This plate holds the upright geared motor of a robot's lift, 5 kg, above a belt drive; 120 are needed a year. Take the motor's axis as origin. The reducer sits on top with a 54 mm pilot and four M5 threads on a 70 mm circle, at 45° to the axes, and its shaft points down. Three M6 screws stand on pillars at (-55.3, -29.4), (59.7, -29.4) and (59.7, 24.6). To tighten the belt, the plate must slide 2.5 mm either way along a line 31° below the x axis, then be clamped from above. The belt pulls with up to 183 N besides its pretension. A fixed plate at the same level fills the corner beyond x = -41.3 and y = -15.4, and a wall stands at y = -43.4.

The reducer must sit square and slide without turning, so one 10 mm plate of 6061 carries its bored 54 mm seat and four 5.5 mm holes. It is milled from plate.

The three M6 places become slots, 6.6 mm wide and 11.6 mm long, all laid at 31°. They give the 2.5 mm each way and guide the plate along the belt's line. Clamped at 5 kN each, with friction of 0.15, the screws hold 3 x 5 x 0.15 = 2.2 kN, many times the belt's pull.

The outline is an L: a narrow tongue reaches the left screw past the fixed plate's corner. It starts 6 mm and 4 mm clear of that plate, and sliding uses at most 2.1 and 1.3 mm of this. At least 5 mm of metal stays outside every slot.

The model, in CadQuery:

```python
"""Motor plate. It slides with the lift's reducer to tighten the belt; its screws are reached from above.

The origin lies on the axis of the robot's turntable; the motor's axis stands at LIFT_AT, (24.3, -164.6).
"""

import math
import cadquery as cq


def polar(radius, angle, centre=(0, 0)):
    return (centre[0] + radius * math.cos(math.radians(angle)), centre[1] + radius * math.sin(math.radians(angle)))


def ring(diameter, count, start=0, centre=(0, 0)):
    return [polar(diameter / 2, start + 360 * k / count, centre) for k in range(count)]


CLEARANCE = {3: 3.4, 4: 4.5, 5: 5.5, 6: 6.6, 8: 9}
SCREW_AT = (-40, -126)  # the lift screw
LIFT_GEAR = dict(pilot=54, screws=ring(70, 4, 45))
LIFT_CENTRES = 75
LIFT_BELT_WAY = -31
LIFT_AT = polar(LIFT_CENTRES, LIFT_BELT_WAY, SCREW_AT)
LIFT_PLATE_T = 10
MOTOR_PLATE, MOTOR_PLATE_SCREWS = [(-43, -204), (96, -204), (96, -129), (-11, -129), (-11, -184), (-43, -184)], [(-31, -194), (84, -194), (84, -140)]
LIFT_ADJUST = 2.5


def shifted(points, by):
    return [(a + by[0], b + by[1]) for a, b in points]


plate = (
    cq.Workplane("XY")
    .polyline(MOTOR_PLATE)
    .close()
    .extrude(LIFT_PLATE_T)
    .edges("|Z")
    .fillet(6)
)
plate = (
    plate.faces(">Z")
    .workplane(origin=(0, 0, 0))
    .pushPoints([LIFT_AT])
    .hole(LIFT_GEAR["pilot"])
)
plate = (
    plate.faces(">Z")
    .workplane(origin=(0, 0, 0))
    .pushPoints(shifted(LIFT_GEAR["screws"], LIFT_AT))
    .hole(CLEARANCE[5])
)
plate = (
    plate.faces(">Z")
    .workplane(origin=(0, 0, 0))
    .pushPoints(MOTOR_PLATE_SCREWS)
    .slot2D(CLEARANCE[6] + 2 * LIFT_ADJUST, CLEARANCE[6], LIFT_BELT_WAY)
    .cutThruAll()
)

result = plate
```
